This body holds a cryopump's piston drive and closes the cylinder, at up to 2.7 MPa of helium; 300 a year. From the crossing of crank axis and rod lie the cylinder flange 71 mm below (bore 80 mm, six M6 threads on 128 mm, two M6 screws from below on 168 mm under the motor), the motor plate 45 mm behind (spigot 78 mm, M6 86 mm square), the valve cover 45 mm in front (four M5 on 74 mm) and a cap 52 mm above (spigot 30 mm, six M4 on 64 mm). Inside, a yoke of 55 by 49 by 12 mm moves 12.5 mm each way on a 12 mm rod in a 16 mm bush, and a valve plate, 54 mm stepped to 52 mm, ends 13 mm before the rod and feeds the cylinder from a port at 27 mm. Two pads keep the yoke from swivelling; their 7 mm stems are pressed into a floor 9 mm before the rod, 31 mm to each side of it. A 39 mm gland, seated 63 mm below the crossing with three M3 on 31 mm, holds the rod's seal.

Four neighbours meet here at right angles, so I mill one block of 6061-T6. A casting would need a pattern, and its pores could leak helium.

The crankcase is a 78 mm bore from the back, which clears the moving yoke. The block is 104 mm wide. At the O-ring recess the side wall is thinnest, 10.3 mm, and sees 2.7 × 41.7 / 10.3 = 11 MPa.

The valve's stepped bore comes in from the front. A straight 7 mm hole, 27 mm before the rod, leads from it down to the cylinder.

The cap's seat and the 16 mm bush seat are cut from the top in one holding, so the rod's guides line up. Below them are a seal room and a recess for its gland.

The base is 18 mm thick and 144 mm across. Under the motor no key reaches its top, so a 30 mm wide heel is tapped for the two screws from below.

CAD program (FreeCAD, mm):

```python
"""Housing."""

import FreeCAD as App
import Part
from FreeCAD import Vector
from math import atan2, cos, degrees, radians, sin, sqrt, tan

PITCH = {3: 0.5, 4: 0.7, 5: 0.8, 6: 1, 8: 1.25, 10: 1, 12: 1.75, 14: 1.5, 16: 1, 18: 1, 24: 1.5}
CLEAR = {3: 3.4, 4: 4.5, 5: 5.5, 6: 6.6, 8: 9}
SLIP = 0.1
REAMED = 0.2
EDGE = 0.5
CORD = 2
SQUEEZED = 0.75
SEAT_WIDTH = 1.35
LEAD_IN, LEAD_SLOPE = 0.75, 30
DEEP = dict(base=8.5, cap=8.5, gland=8, lid=14, corner=13, plate=11, elbow=10, stay=12.5, earth=9, yoke=11.7, safety=10)  # blind threads
MOUNT_D = 180
MOUNT_PCD = 168
MOUNT_Z = 444
HEAD_FLANGE_T = 10
BORE_1 = 80
AXIS_Z, BLOCK_W, BLOCK_L, BLOCK_CHAMFER, BASE_D, BASE_T, BASE_PCD = 525, 104, 90, 7, 144, 18, 128
BASE_Z = MOUNT_Z + HEAD_FLANGE_T - AXIS_Z
BASE_SPIGOT = 8
CASE_D = 78
CASE_END = -9
CASE_MOUTH = 44
HEEL_W, HEEL_R, HEEL_SPREAD = 30, 11, 6  # under the motor the base is screwed from below, so that the drive lifts off whole
GLAND_D = 40
GLAND_PCD = 31
GLAND_Z = -63
SEAL_ROOM_D = 20
SEAL_ROOM_L = 6
CAP_PCD = 64
CAP_SPIGOT_D = 30
CAP_SEAT = 17
BUSH_D = 16
PAD_X = 31
PAD_STEM = 7
PAD_STEM_L = 4.5
VALVE_D = 54
VALVE_BACK = 13
VALVE_FEED = 14
COVER_SEAT = 56
VALVE_NOSE, VALVE_STEP = 52, 10  # the plate is stepped, so that its inner O-ring passes clear of the cross hole
PORT_D = 6
LID_PCD = 74
CORNER_PITCH = 86


def polar(r, angle):
    return r * cos(radians(angle)), r * sin(radians(angle))


def circle_of(pcd, count, start=0):
    return [polar(pcd / 2, start + 360 * k / count) for k in range(count)]


def plane(origin, tilt):
    """A face's frame, turned about x; its z points out of the material."""
    return App.Placement(origin, App.Rotation(Vector(1, 0, 0), tilt))


CENTRE = [(0, 0)]
SIDE_HOLES, FRONT_HOLES = [polar(BASE_PCD / 2, side + way) for side in (0, 180) for way in (-14, 14)], [polar(BASE_PCD / 2, way - 90) for way in (-22, 22)]
BASE_HOLES, HEEL_HOLES, PAD_HOLES = SIDE_HOLES + FRONT_HOLES, [polar(MOUNT_PCD / 2, 90 + way) for way in (-HEEL_SPREAD, HEEL_SPREAD)], circle_of(2 * PAD_X, 2)
CAP_HOLES, GLAND_HOLES, LID_HOLES = circle_of(CAP_PCD, 6), circle_of(GLAND_PCD, 3, 90), circle_of(LID_PCD, 4, 45)
CORNER_HOLES = circle_of(CORNER_PITCH * sqrt(2), 4, 45)
HOUSING_FRONT = plane(Vector(0, -BLOCK_L / 2, 0), 90)
HOUSING_BACK = plane(Vector(0, BLOCK_L / 2, 0), -90)
CASE_FLOOR = plane(Vector(0, CASE_END, 0), -90)


def top(z):
    return plane(Vector(0, 0, z), 0)


def underside(z):
    return plane(Vector(0, 0, z), 180)


def bore(d, z0, z1, at=CENTRE):
    return [Part.makeCylinder(d / 2, z1 - z0, Vector(x, y, z0)) for x, y in at]


def inward(face):
    return face.Rotation.multVec(Vector(0, 0, -1))


def hole(d, depth, face, at=CENTRE):
    return [Part.makeCylinder(d / 2, depth, face.multVec(Vector(x, y, 0)), inward(face)) for x, y in at]


def core(m):
    return round(m - PITCH[m] + 0.01, 1)


def tapped(m, depth, face, at=CENTRE):
    return hole(m, depth, face, at) + hole(core(m), depth + 3 * PITCH[m], face, at)


def lead_in(d, face, depth, rise=LEAD_IN, slope=LEAD_SLOPE):
    """A cone at a bore's mouth, over which a seal enters."""
    mouth = face.multVec(Vector(0, 0, -depth))
    return [Part.makeCone(d / 2 + rise, d / 2, rise / tan(radians(slope)), mouth, inward(face))]


def seat_d(ring, cord=CORD):
    return round(ring + 2 * SEAT_WIDTH * cord, 1)


def ring_seat(ring, face, cord=CORD, at=CENTRE):
    """A recess in which the mating face squeezes an O-ring by a quarter."""
    return hole(seat_d(ring, cord), SQUEEZED * cord, face, at)


half, base_top, step = BLOCK_W / 2, BASE_Z + BASE_T, BLOCK_L / 2 - VALVE_BACK - VALVE_STEP + EDGE

block = Part.makeBox(BLOCK_W, BLOCK_L, half - base_top, Vector(-half, -BLOCK_L / 2, base_top))
top_sides = [e for e in block.Edges if e.CenterOfMass.z > half - 0.01 and abs(e.CenterOfMass.x) > half - 0.01]
block = block.makeChamfer(BLOCK_CHAMFER, top_sides)

# round base with a heel, filleted where they meet
heel_x = HEEL_W / 2
heel_y = sqrt((MOUNT_D / 2) ** 2 - heel_x ** 2)
fillet_x = heel_x + HEEL_R
fillet_y = sqrt((BASE_D / 2 + HEEL_R) ** 2 - fillet_x ** 2)
turn = degrees(atan2(fillet_y, fillet_x))
dx, dy = polar(HEEL_R, 180 + turn / 2)
right = [Vector(x, y, BASE_Z) for x, y in (
    polar(BASE_D / 2, turn),
    (fillet_x + dx, fillet_y + dy),
    (heel_x, fillet_y),
    (heel_x, heel_y),
)]
left = [Vector(-p.x, p.y, p.z) for p in right]
outline = [
    Part.Arc(right[0], right[1], right[2]),
    Part.LineSegment(right[2], right[3]),
    Part.Arc(right[3], Vector(0, MOUNT_D / 2, BASE_Z), left[3]),
    Part.LineSegment(left[3], left[2]),
    Part.Arc(left[2], left[1], left[0]),
    Part.Arc(left[0], Vector(0, -BASE_D / 2, BASE_Z), right[0]),
]
base = Part.Face(Part.Wire([curve.toShape() for curve in outline])).extrude(Vector(0, 0, BASE_T))
spigot = Part.makeCylinder((BORE_1 - SLIP) / 2, BASE_SPIGOT, Vector(0, 0, BASE_Z - BASE_SPIGOT))
part = block.fuse(base).fuse(spigot).removeSplitter()

tools = bore(CLEAR[6], BASE_Z, base_top, BASE_HOLES)
tools += bore(6, BASE_Z, base_top, HEEL_HOLES)
# crankcase
tools += hole(CASE_D, BLOCK_L / 2 - CASE_END, HOUSING_BACK)
tools += ring_seat(CASE_D, HOUSING_BACK)
tools += tapped(6, DEEP["corner"], HOUSING_BACK, CORNER_HOLES)
tools += hole(PAD_STEM, PAD_STEM_L + EDGE, CASE_FLOOR, PAD_HOLES)
tools += hole(PAD_STEM - REAMED, PAD_STEM_L + 2 * EDGE, CASE_FLOOR, PAD_HOLES)
# valve chest, and its passage to the cylinder's warm end
tools += hole(VALVE_D, step, HOUSING_FRONT)
tools += hole(VALVE_NOSE, BLOCK_L / 2 - VALVE_BACK, HOUSING_FRONT)
tools += hole(CASE_MOUTH, BLOCK_L / 2, HOUSING_FRONT)
tools += ring_seat(COVER_SEAT, HOUSING_FRONT)
tools += lead_in(VALVE_D, HOUSING_FRONT, SQUEEZED * CORD)
tools += lead_in(VALVE_NOSE, HOUSING_FRONT, step)
tools += tapped(5, DEEP["lid"], HOUSING_FRONT, LID_HOLES)
tools += bore(PORT_D + 1, BASE_Z - BASE_SPIGOT, 0, [(0, -VALVE_BACK - VALVE_FEED)])
# seats of cap, bush, rod seal and gland
tools += hole(CAP_SPIGOT_D, CAP_SEAT, top(half))
tools += ring_seat(CAP_SPIGOT_D, top(half))
tools += tapped(4, DEEP["cap"], top(half), CAP_HOLES)
tools += bore(BUSH_D, GLAND_Z, 0)
tools += bore(SEAL_ROOM_D, GLAND_Z, GLAND_Z + SEAL_ROOM_L)
tools += bore(GLAND_D, BASE_Z - BASE_SPIGOT, GLAND_Z)
tools += tapped(3, DEEP["gland"], underside(GLAND_Z), GLAND_HOLES)

for tool in tools:
    part = part.cut(tool)

result = part.removeSplitter()
Part.show(result)
```
